- Closes the top of a slide stainer's hood pivot and keeps the hood from being lifted off.
- Datum: the upper end of the pivot post, 20 mm across with a 6.6 mm bore, 343.5 mm above the bench. The machine must stay under 400 mm.
- The cap is drawn down onto the post. An M6 thread in a 6 mm plate lies 18.5 to 24.5 mm below the datum.
- Round the post lie the outer hood half's ear and a loose washer on it, both of 33 mm radius. The washer's top is about 0.45 mm below the datum. The half weighs 18 N.
- Post and cap turn with the turret by up to 351°, while the hood stands still.
- Staff wipe over it in gloves. Splashes of water, alcohol and dye must not collect round the screw.
- 150 are needed each year.

The cap turns above a hood that stands still, and the washer may rub on it when the hood is lifted. I turn it from black acetal, which slides dry. At 150 a year a plain round part needs no mould.

- **Diameter:** 71 mm, so the flat underside reaches past the 33 mm ear and washer all round and holds them down. It bears on the post's end and leaves the washer its 0.45 mm.
- **Screw seat:** 4 mm thick. With a 1.6 mm washer, an M6 x 30 screw reaches 24.4 mm below the post's end and so uses nearly all of the plate's thread without coming through.
- **Counterbore:** 16 mm wide and 8 mm deep. Washer and screw head take 7.6 mm, so the head is sunk, and a standard 16 mm plug can close the hole against splashes.
- **Height:** 12 mm, which ends at 355.5 mm above the bench.
- **Edges:** the top is rounded to 5 mm, so gloves and cloths do not catch. The lower edge has a 1 mm chamfer.

The part in build123d (millimetres):

```python
"""Cap."""

from build123d import *

ON = (Align.CENTER, Align.CENTER, Align.MIN)
CLEAR = {2.5: 2.7, 3: 3.4, 4: 4.5, 5: 5.5, 6: 6.6}  # clearance holes
CAP_D, CAP_H, CAP_EDGE, CAP_BORE, CAP_SEAT = 71, 12, 5, 16, 4

with BuildPart() as p:
    Cylinder(CAP_D / 2, CAP_H, align=ON)
    fillet(p.edges().sort_by(Axis.Z)[-1], CAP_EDGE)
    chamfer(p.edges().sort_by(Axis.Z)[0], 1)
    with Locations((0, 0, CAP_H)):
        CounterBoreHole(CLEAR[6] / 2, CAP_BORE / 2, CAP_H - CAP_SEAT)

result = p.part
```
